Two of these, spot-welded open end to open end with one turned round, form the outer magnetic circuit of a two-phase, ten-pole stepper, and their poles must then lie 18° apart; that makes 1,000,000 a year. Measured from the closed end's outer face, each houses a ring coil on a bobbin 5.84 mm across, and a yoke plate 5.86 mm across and 0.3 mm thick that lies flush with the open end at 3.25 mm and sends five claws back between this part's own. The plate's key, 1.76 mm wide, reaches 3.25 mm from the axis, 0.3 mm left of the top as seen from the open end; at the bottom a terminal block reaches 0.85 mm into each half with coil wires beside it. A 3.5 mm magnet turns inside, and pilots within a 5.06 mm circle enter the closed end between the claws; the part that bears them is spot-welded to that end.

The part must carry flux and close round the coil, so it is drawn from soft steel 0.3 mm thick, zinc coated. The cup is 6.5 mm outside and 5.9 mm inside, which leaves the yoke 0.02 mm all round.

The five claws are cut from the cup's own bottom and turned up, so there is no separate pole ring. Their faces stand 1.9 mm from the axis, 0.15 mm off the magnet. Each tapers from 1.3 to 0.3 mm and ends 1.95 mm from the closed face, so opposing claws overlap by 0.65 mm. Placed at 9° and every 72°, they land 18° on when the second cup is turned round.

The bottom's hole is 5.1 mm for the pilots. A notch 1.8 mm wide takes the yoke's key with 0.02 mm a side, and its corners are relieved so that no radius there catches the key. The notch is 0.4 mm deep, which leaves 0.1 mm free under the key, so the yoke can lie flush. Opposite, a window 3.0 mm wide and 1.1 mm deep passes the terminals and wires.

CAD program (build123d, mm):

```python
"""Stator cup."""

from math import cos, radians, sin
from build123d import *

CAN_D = 6.5
HALF_LENGTH = 3.25
IRON = 0.3
CUP_CORNER, SEAM_BREAK = 0.15, 0.04
CUP_BORE = CAN_D - 2 * IRON
KEY_X, KEY_NOTCH, KEY_NOTCH_DEPTH, KEY_RELIEF = 0.3, 1.8, 0.4, 0.25
SPOT_ANGLE, SPOT_DEPTH, SPOT_R = 23, 0.06, 2.5  # the hollow of the weld on each side of the seam
CLAWS = 5  # on the cup, and as many on the yoke plate, for ten poles and 18 degree steps
STATOR_BORE = 3.8
YOKE_HOLE = 5.1
CLAW_ROOT, CLAW_TIP, CLAW_HEIGHT, CLAW_R = 1.3, 0.3, 1.95, 0.25
CUP_CLAW_ANGLE = 9  # 9 degrees off symmetry, so the reversed half lies 18 degrees on
CLAW_BEND = STATOR_BORE / 2 + IRON + CLAW_R
WINDOW_W, WINDOW_DEPTH = 3.0, 1.1  # for the terminal block and the coil's wires
FAR = [0, 1, 0]


def polar(r, angle):
    return r * cos(radians(angle)), r * sin(radians(angle))


def rounded(corners):
    """A face from corners (x, y) or (x, y, radius), counter-clockwise."""
    with BuildSketch(mode=Mode.PRIVATE) as face:
        Polygon(*[c[:2] for c in corners], align=None)
        for corner in corners:
            if len(corner) == 3:
                fillet(face.vertices().sort_by_distance((*corner[:2], 0))[0], corner[2])
    return face.sketch


def elbow(centre, inner, thickness, start):
    """The section of a right-angle bend, running counter-clockwise from the angle start."""
    with BuildSketch(mode=Mode.PRIVATE) as section:
        with Locations(centre):
            Circle(inner + thickness)
            Circle(inner, mode=Mode.SUBTRACT)
            Rectangle(inner + thickness, inner + thickness, rotation=start, align=Align.MIN, mode=Mode.INTERSECT)
    return section.sketch


def claw():
    """One pole claw on +x: its root in the cup's bottom, the knee, and the tapered blade."""
    knee = IRON + CLAW_R
    with BuildPart(mode=Mode.PRIVATE) as pole:
        with BuildSketch(Plane.XZ):
            add(elbow((CLAW_BEND, knee), CLAW_R, IRON, 180))
            with Locations((CLAW_BEND, 0)):
                Rectangle(YOKE_HOLE / 2 - CLAW_BEND + 0.1, IRON, align=Align.MIN)
        extrude(amount=CLAW_ROOT / 2, both=True)
        with BuildSketch(Plane.YZ.offset(STATOR_BORE / 2)):
            Polygon((-CLAW_ROOT / 2, knee), (CLAW_ROOT / 2, knee), (CLAW_TIP / 2, CLAW_HEIGHT), (-CLAW_TIP / 2, CLAW_HEIGHT), align=None)
        extrude(amount=IRON)
    return pole.part


def cup_section(hole):
    """Half the section of the drawn cup, with a hole of that diameter in its bottom."""
    return rounded([(hole / 2, 0), (CAN_D / 2, 0, CUP_CORNER + IRON), (CAN_D / 2, HALF_LENGTH - SEAM_BREAK), (CAN_D / 2 - SEAM_BREAK, HALF_LENGTH),
                    (CUP_BORE / 2, HALF_LENGTH), (CUP_BORE / 2, IRON, CUP_CORNER), (hole / 2, IRON)])


def key_notch():
    """The notch for the inner yoke's key, with its relieved corners, as seen along y."""
    bottom = HALF_LENGTH - KEY_NOTCH_DEPTH
    with BuildSketch(mode=Mode.PRIVATE) as notch:
        with Locations((-KEY_X, bottom)):
            Rectangle(KEY_NOTCH, KEY_NOTCH_DEPTH + 0.02, align=(Align.CENTER, Align.MIN))
            with GridLocations(KEY_NOTCH - KEY_RELIEF / 2, 0, 2, 1):
                Circle(KEY_RELIEF / 2)
    return notch.sketch


with BuildPart() as cup:
    with BuildSketch(Plane.XZ):
        add(cup_section(YOKE_HOLE))
    revolve(axis=Axis.Z)
    with PolarLocations(0, CLAWS, CUP_CLAW_ANGLE):
        add(claw())
    with BuildSketch(Plane.XZ):
        add(key_notch())
    extrude(amount=CAN_D, dir=FAR, mode=Mode.SUBTRACT)
    with Locations((0, 0, HALF_LENGTH)):
        Box(WINDOW_W, CAN_D, WINDOW_DEPTH, align=(Align.CENTER, Align.MAX, Align.MAX), mode=Mode.SUBTRACT)
    with Locations(*[Location((*polar(CAN_D / 2 - SPOT_DEPTH + SPOT_R, angle), HALF_LENGTH), (0, 0, angle)) for angle in (SPOT_ANGLE, 180 - SPOT_ANGLE)]):
        Cylinder(SPOT_R, CAN_D, rotation=(90, 0, 0), mode=Mode.SUBTRACT)

result = cup.part
```
